- What it does: turns with a robot's shoulder and strikes a fixed steel stop if the base axis overruns.
- Datum: the turning axis, and the shoulder's underside as height 0.
- Shoulder, cast aluminium: an upright slot in its front, 15.2 mm wide, open below, back wall 78 mm from the axis, front skin at 88, top at +53.5. Two M6 threads in the back wall at +26 and +41, driven from the front.
- Fixed stop: its head lies between radii 87.5 and 108, from -19 to -4.
- Clear of: the base's barrel, radius 85, and a roof at -18 that the tab passes over.
- Load: 3.2 kN sideways at the drive's peak torque, in either direction; about 8 kN in a runaway.
- Workshop air with splashes.
- Quantity: 300 a year.

The blow comes sideways, so the slot should take it and not the screws. The tab's root is 10 x 50 mm and fills the slot's depth. Its length spreads the tipping moment: 3.2 kN acting 34.5 mm below and 12 mm ahead of the root's middle presses the aluminium with about 80 MPa at the slot's lower front corner. A runaway's 8 kN makes that about 200, which may dent the corner, so the slot should be inspected afterwards.

Below the shoulder hangs a head 15 mm square in section. It begins at radius 86.5, clear of the barrel, and ends 3 mm above the roof. It overlaps the stop by 11 mm in height. Where it leaves the shoulder, 3.2 kN x 9.5 mm over 562 mm³ gives 54 MPa, and 8 kN gives 135. The neck that joins head and root, 15 x 19 mm, bears more, because the load acts 19 mm below its middle and twists it. At its lower edge the twist gives 59 MPa of shear and the direct load 17, which together weigh like 130 MPa of tension; 8 kN makes that about 330. Normalised C45 yields at about 340, so it takes the first easily and the second only just, and after a runaway the tab should be inspected with the slot.

The profile is laser-cut from 16 mm plate. Rolled plate varies in thickness by several tenths, so both faces are then ground to 15 mm, +0/-0.1, which fits the slot with 0.2 to 0.3 mm of play before paint. Two counterbores 6 mm deep sink the M6 heads flush with the front. Paint keeps off rust.

The model, in OpenSCAD:

```openscad
// Stop tab. x is the distance from the turning axis, y the height, with the shoulder's underside at y = 218; z runs through the thickness.

$fn = 96;

CLEARANCE = 6.6;  // M6
HEAD = 10;  // M6, ISO 4762
SEAM = 218;
TAB_X = [86.5, 101.5];
TAB_Y = [203, 237];
TAB_W = 15;
TAB_ROOT = [78, 88, 268];
TAB_SCREWS = [244, 259];
TAB_SUNK = 6;

back = TAB_ROOT[0];
front = TAB_ROOT[1];
top = TAB_ROOT[2];
eps = 0.01;

// An outline with all its corners, outer and inner, rounded to r.
module shape(corners, r) {
    offset(r = r) offset(r = -2 * r) offset(delta = r)
        polygon(corners);
}

// A round cutter along x, from x0 to x1.
module bore(d, x0, x1) {
    translate([x0, 0, 0])
        rotate([0, 90, 0])
            cylinder(d = d, h = x1 - x0);
}

difference() {
    linear_extrude(TAB_W)
        shape([
            [TAB_X[0], TAB_Y[0]],
            [TAB_X[1], TAB_Y[0]],
            [TAB_X[1], TAB_Y[1]],
            [front, TAB_Y[1]],
            [front, top],
            [back, top],
            [back, SEAM],
            [TAB_X[0], SEAM]
        ], 0.5);

    for (y = TAB_SCREWS)
        translate([0, y, TAB_W / 2]) {
            bore(HEAD + 0.5, front - TAB_SUNK, front + eps);
            bore(CLEARANCE, back - eps, front - TAB_SUNK + eps);
        }
}
```
